The helmet is the white rear half of a toy astronaut's head, which hangs on a neck and rocks sideways as the legs lift it. Datum: centre of the plane where it meets the visor; x across, y rearward, z up, in mm.

- Neck pin: 2.75 diameter, along y at x 0, z 10.9, from y 7.8 to 12.3. The head swings freely on it.
- Two leg prongs, |x| 8.6 to 10.7, y 5.8 to 8.5, rise in turn to z 3.9. Each must tip the head 6 degrees.
- Visor: rim 40.2 wide over its bead; inside faces at |x| 18.2 (z 0.3) and z 14.0 (|x| 6). Its two hooks, 1.1 thick at z 8, reach 2.2 behind the joint and catch toward the centre at |x| 13.2. Its top tab ends at z 16.05.
- The shoulders, flat at z -5.9 and 20.7 to each side, must stay clear at 6 degrees.
- A child fits it by hand and can take it off.
- 50,000 a year.

The two leg prongs set the inside. A shelf on each side starts at |x| 9.2 with its underside at z 2.95. Tipping 6 degrees raises that edge by 9.2 x sin 6 = 0.96 mm, to the prong's 3.9.

The eye for the neck pin is 3.0 mm, so the head swings with 0.25 of play. The lower edge lies at z -2.8, which leaves about 1 mm over the shoulder at 6 degrees.

I mould it in ABS, which is tough enough for snap hooks, with a 1.2 mm wall and a fore-and-aft pull. Eye, shelves and hooks run along that pull, and two slides from below form the hooks' catches. Two tongues 1.1 mm thick overlap the visor's hooks by 0.6 mm, and their catches lean 45 degrees from square to the pull, so that a child can take the helmet off with a firm pull. ABS on ABS has a friction of about 0.6: tan 45 is 1, well above it, but at 25 degrees the catches would lock, as tan 25 is only 0.47. I ask the visor's designer for the same 45 degrees on its hooks, so that the catches meet face to face. Four tabs reach 2 mm past the rim and bear inside the visor to line the halves up. A fine bead inside the lower edge marks where the tool shuts. Four raised pads dress the outside.

The part in FreeCAD (millimetres):

```python
"""Helmet."""

import math
import FreeCAD as App
import Part
from FreeCAD import Vector

WALL = 1.2
RIB, THIN_RIB = 1.0, 0.9
DRAFT = 1.0
FINE_DRAFT = 0.6  # ribs, bores and slots
SHUT_OFF = 3.0  # the lean of faces on which cavity and core shut
SLIP = 0.1  # half of it is the play at each tab and hook
GAP = 0.2  # end float
LEAD_IN, FUNNEL = 0.3, 0.6
NECK_BACK = 6.0
NECK_Z = 71.5
NECK_PIN = 3.0
CRANK_Y = 2.8
THROW = 2.0
BLADE_EDGE = [(4.65, 17.0), (4.65, 24.6), (6.35, 27.9), (3.9, 60.5)]
HEAD_Y, HEAD_Z = -1.8, 60.6
HEAD_POSE = -6
HEAD_CUT, HEAD_PIVOT = -2.8, (0, NECK_Z - HEAD_Z)
VISOR_WALL = 1.7  # thick enough to hide the ribs behind its polish
VISOR = (19.9, 16.3, -14.7, 2.4, VISOR_WALL)  # half width, height, depth, fullness along the depth, wall
HELMET = (20.3, 17.3, 17.5, 5.3, WALL)
HEAD_FULL = 2.35
PAD_PROUD, PAD_SLOPE, PAD_SUNK = 0.8, 42, 1.5
TOP_PAD_AT, TOP_PAD_ANGLE = (11.1, 15.3), 26
TOP_PAD_WIDE, TOP_PAD_LONG = 7.8, 5.5
SIDE_PAD_TOP, SIDE_PAD_LONG = 3.3, 7.2
RIM_BEAD = 0.3  # inside the helmet's lower edge, where the mould shuts
EYE_WALL = 0.9  # at the mouth of the pivot eye
SHELF_X, SHELF_Y, SHELF_THICK = 9.2, 3.5, 0.9  # inner front corner of the helmet's shelves, which the legs' forks lift in turn
TAB_WIDE, TAB_LONG, SIDE_TAB_Z, TOP_TAB_X = 1.8, 2.0, 0.3, 6.0  # ribs that reach past the rim and line the halves up
LATCH_X, LATCH_Z, LATCH_THICK, LATCH_BARB = 13.5, 8.0, 1.4, 0.6  # flat hooks of visor and helmet that snap past each other
LATCH_NOSE, LATCH_LAND, LATCH_RETURN = 2.2, 0.3, 45  # the sloping catch lets go at a firm pull; at 25 degrees ABS would lock on ABS
LATCH_NOTCH, HOOK_RIB = 2.8, 1.1  # the hooks, and the visor's tab, are ribs this thick
FORK_HALF, FORK_TOP = BLADE_EDGE[-1]
SHELF_DRAFT = (CRANK_Y + FORK_HALF - HEAD_Y - SHELF_Y) * math.tan(math.radians(FINE_DRAFT))
SHELF_Z = HEAD_PIVOT[1] + SHELF_DRAFT + (FORK_TOP + 2 * THROW - NECK_Z + SHELF_X * math.sin(math.radians(HEAD_POSE))) / math.cos(math.radians(HEAD_POSE))


def plane_at(origin, x_dir, z_dir):
    """Placement of a sketch plane with the given x direction and normal."""
    return App.Placement(origin, App.Rotation(x_dir, z_dir.cross(x_dir), z_dir))


def at_x(x):
    """Sketch plane with (y, z) as seen from the left; it extrudes toward +x."""
    return plane_at(Vector(x, 0, 0), Vector(0, 1, 0), Vector(1, 0, 0))


def at_y(y):
    """Sketch plane with (x, z) as seen from the front; it extrudes toward -y."""
    return plane_at(Vector(0, y, 0), Vector(1, 0, 0), Vector(0, -1, 0))


def post(plane, place, d, length, taper=FINE_DRAFT):
    """Round boss, pin or cored hole of diameter d on the plane."""
    end = d / 2 - abs(length) * math.tan(math.radians(taper))
    return Part.makeCone(d / 2, end, abs(length), plane.multVec(Vector(place[0], place[1], 0)), plane.Rotation.multVec(Vector(0, 0, length)))


def socket(plane, place, d, depth, taper, lead_in=LEAD_IN):
    """Hole with a lead-in."""
    return post(plane, place, d, depth, taper).fuse(post(plane, place, d + lead_in, math.copysign(lead_in, depth), 30))


def grown(corners, by):
    """A convex counterclockwise outline with its sides moved outward."""
    moved = []
    for before, at, after in zip(corners[-1:] + corners[:-1], corners, corners[1:] + corners[:1]):
        a = Vector(at[0] - before[0], at[1] - before[1], 0).normalize()
        b = Vector(after[0] - at[0], after[1] - at[1], 0).normalize()
        shift = by / (1 + a.dot(b))
        moved.append((at[0] + shift * (a.y + b.y), at[1] - shift * (a.x + b.x)))
    return moved


def outline_wire(plane, corners, height=0):
    points = [plane.multVec(Vector(x, y, height)) for x, y in corners]
    return Part.makePolygon(points + points[:1])


def prism(plane, corners, length, taper=0):
    """An outline on the plane, extruded. With a taper it must be convex and counterclockwise."""
    base = outline_wire(plane, corners)
    if taper:
        end = grown(corners, -abs(length) * math.tan(math.radians(taper)))
        return Part.makeLoft([base, outline_wire(plane, end, length)], True, True)
    return Part.Face(base).extrude(plane.Rotation.multVec(Vector(0, 0, length)))


def block(plane, across, up, length, taper=FINE_DRAFT, pair=False):
    """A rib or slot that spans the two ranges on the plane; pair adds its twin on the other side."""
    (left, right), (low, high) = sorted(across), sorted(up)
    rib = prism(plane, [(left, low), (right, low), (right, high), (left, high)], length, taper)
    if pair:
        return rib.fuse(rib.mirror(Vector(0, 0, 0), Vector(1, 0, 0)))
    return rib


def head_section(half, high, y):
    turns = [math.radians(a) for a in range(-90, 270, 10)]
    radii = [(abs(math.cos(t)) ** HEAD_FULL + abs(math.sin(t)) ** HEAD_FULL) ** (-1 / HEAD_FULL) for t in turns]
    curve = Part.BSplineCurve()
    curve.interpolate(Points=[Vector(half * r * math.cos(t), y, high * r * math.sin(t)) for r, t in zip(radii, turns)], PeriodicFlag=True)
    return Part.Wire(curve.toShape())


def dome(shape, grow=0.0):
    """Visor or helmet as a solid, from the rim to the crown; grow offsets it."""
    half, high, deep, full = shape[0] + grow, shape[1] + grow, shape[2] + math.copysign(1, shape[2]) * grow, shape[3]
    sections = []
    for angle in range(0, 90, 6):
        cos, sin = math.cos(math.radians(angle)), math.sin(math.radians(angle))
        reach = (cos**full + sin**full) ** (-1 / full)
        size = reach * cos * (1 - reach * sin * math.tan(math.radians(1.5 * DRAFT)))
        sections.append(head_section(half * size, high * size, deep * reach * sin))
    return Part.makeLoft(sections, True, False, False, 8)


def cut_neck_opening(shape, way):
    return shape.cut(prism(at_x(-30), [(-way, HEAD_CUT), (way * 20, HEAD_CUT + 21 * math.tan(math.radians(DRAFT))), (way * 20, -20), (-way, -20)], 60))


def rim_height(shape, x):
    """Of the inside of a dome's rim."""
    return (shape[1] - shape[4]) * (1 - (abs(x) / (shape[0] - shape[4])) ** HEAD_FULL) ** (1 / HEAD_FULL)


def tab(at, out, way, thick=THIN_RIB):
    """A tab on the rim, whose edge bears on the inside of the other half at (x, z), toward out. way: -1 visor, 1 helmet."""
    edge, out = Vector(at[0], 0, at[1]), Vector(out[0], 0, out[1])
    normal = out.cross(Vector(0, -way, 0))
    plane = plane_at(edge - out * (SLIP / 2) - normal * (thick / 2), out, normal)
    outline = [(-TAB_WIDE, 0), (0, 0), (-SLIP, TAB_LONG / 2), (-FUNNEL, TAB_LONG), (SLIP - TAB_WIDE, TAB_LONG)]
    return prism(plane, outline, thick)


def latch_notches(way, bottom):
    """The two slides that come from below to form the catches. way: -1 visor, 1 helmet."""
    floor, edge, slope = (LATCH_BARB + SLIP) / 2, -LATCH_BARB / 2 - RIB / 2, math.tan(math.radians(LATCH_RETURN))
    plan = [(x, x * slope - GAP / 2) for x in (edge, floor)] + [(x, LATCH_NOTCH) for x in (floor, edge)]
    plane = App.Placement(Vector(0, 0, bottom), App.Rotation())
    return [prism(plane, [(side * (LATCH_X - way * x), way * y) for x, y in plan], LATCH_Z + RIB - bottom) for side in (-1, 1)]


def latches(way):
    """Two flat tongues from the inside of the dome to beyond its rim, each with a nose and a notch."""
    face, back = -LATCH_BARB / 2, (LATCH_BARB + SLIP) / 2 + LATCH_THICK
    heights = (LATCH_Z - HOOK_RIB / 2, LATCH_Z + HOOK_RIB / 2)
    hooks = block(at_y(-way * LATCH_NOSE), (LATCH_X - way * face, LATCH_X - way * back), heights, -way * (HELMET[2] + LATCH_NOSE), -FINE_DRAFT, pair=True)
    nose = [(face - GAP, -LATCH_LAND), (face + LATCH_BARB + GAP, -LATCH_NOSE), (face - GAP, -LATCH_NOSE)]
    plane = App.Placement(Vector(0, 0, LATCH_Z - RIB), App.Rotation())
    for side in (-1, 1):
        hooks = hooks.cut(prism(plane, [(side * (LATCH_X - way * x), way * y) for x, y in nose], 2 * RIB))
    for notch in latch_notches(way, LATCH_Z - RIB):
        hooks = hooks.cut(notch)
    return hooks


def head_room(shape):
    """How far fittings may reach: into the dome's wall, and past its rim."""
    way = math.copysign(1, shape[2])
    past_rim = block(at_y(0), (-LATCH_X - 2 * RIB, LATCH_X + 2 * RIB), (LATCH_Z - RIB, LATCH_Z + RIB), way * LATCH_NOSE, 0)
    return dome(shape, -WALL / 2).fuse(past_rim)


def helmet_skin():
    pads = []
    flank = PAD_SUNK * math.tan(math.radians(PAD_SLOPE))
    for side in (-1, 1):  # each pad is a frustum that rises through the shell
        out = Vector(side * math.sin(math.radians(TOP_PAD_ANGLE)), 0, math.cos(math.radians(TOP_PAD_ANGLE)))
        top = plane_at(Vector(side * TOP_PAD_AT[0], 0, TOP_PAD_AT[1]) - out * PAD_SUNK, Vector(0, 1, 0), out)
        pads.append(block(top, (-TOP_PAD_LONG - flank, TOP_PAD_LONG + flank),
                          (-TOP_PAD_WIDE / 2 - flank, TOP_PAD_WIDE / 2 + flank), PAD_SUNK + 2, PAD_SLOPE))
        pads.append(block(at_x(side * (HELMET[0] - PAD_SUNK)), (-SIDE_PAD_LONG - flank, SIDE_PAD_LONG + flank),
                          (-10, SIDE_PAD_TOP + flank), side * 2 * PAD_SUNK, PAD_SLOPE))
    pads = pads[0].multiFuse(pads[1:]).common(dome(HELMET, PAD_PROUD))
    return cut_neck_opening(dome(HELMET).fuse(pads), 1)


def helmet_room():
    """The hollow of the helmet. Its lower corners are bevelled and lean with the shut-off, which leaves a fine bead along the neck opening."""
    edge = HELMET[0] - WALL - RIM_BEAD
    side = [(edge - 1, HEAD_CUT - 1), (edge + 2, HEAD_CUT + 2), (edge + 2, HELMET[1] + 1)]
    room = prism(at_y(0), side + [(-x, z) for x, z in reversed(side)], -HELMET[2], SHUT_OFF)
    return room.common(dome(HELMET, -WALL))


def helmet_fittings():
    eye, cheek, brow = NECK_BACK + GAP - HEAD_Y, VISOR[0] - VISOR_WALL, rim_height(VISOR, TOP_TAB_X + THIN_RIB / 2)
    fittings = post(at_y(eye), HEAD_PIVOT, NECK_PIN + 2 * EYE_WALL, -HELMET[2], -FINE_DRAFT)
    fittings = fittings.cut(socket(at_y(eye), HEAD_PIVOT, NECK_PIN, -HELMET[2], FINE_DRAFT))
    fittings = fittings.multiFuse([
        block(at_y(SHELF_Y), (SHELF_X, HELMET[0]), (SHELF_Z, SHELF_Z + SHELF_THICK), -HELMET[2], -FINE_DRAFT, pair=True),
        block(at_y(0), (cheek - TAB_WIDE - SLIP / 2, HELMET[0]), (SIDE_TAB_Z - THIN_RIB / 2, SIDE_TAB_Z + THIN_RIB / 2), -HELMET[2], -FINE_DRAFT, pair=True),
        block(at_y(0), (TOP_TAB_X - THIN_RIB / 2, TOP_TAB_X + THIN_RIB / 2), (brow - TAB_WIDE - SLIP / 2, HELMET[1]), -HELMET[2], -FINE_DRAFT, pair=True),
        latches(1),
    ])
    fittings = fittings.common(head_room(HELMET))
    tabs = []
    for side in (-1, 1):
        tabs.append(tab((side * cheek, SIDE_TAB_Z), (side, 0), 1))
        tabs.append(tab((side * TOP_TAB_X, brow), (0, 1), 1))
    return fittings.multiFuse(tabs)


helmet = helmet_skin().cut(helmet_room())
helmet = helmet.fuse(helmet_fittings()).removeSplitter()

result = helmet
Part.show(result)
```
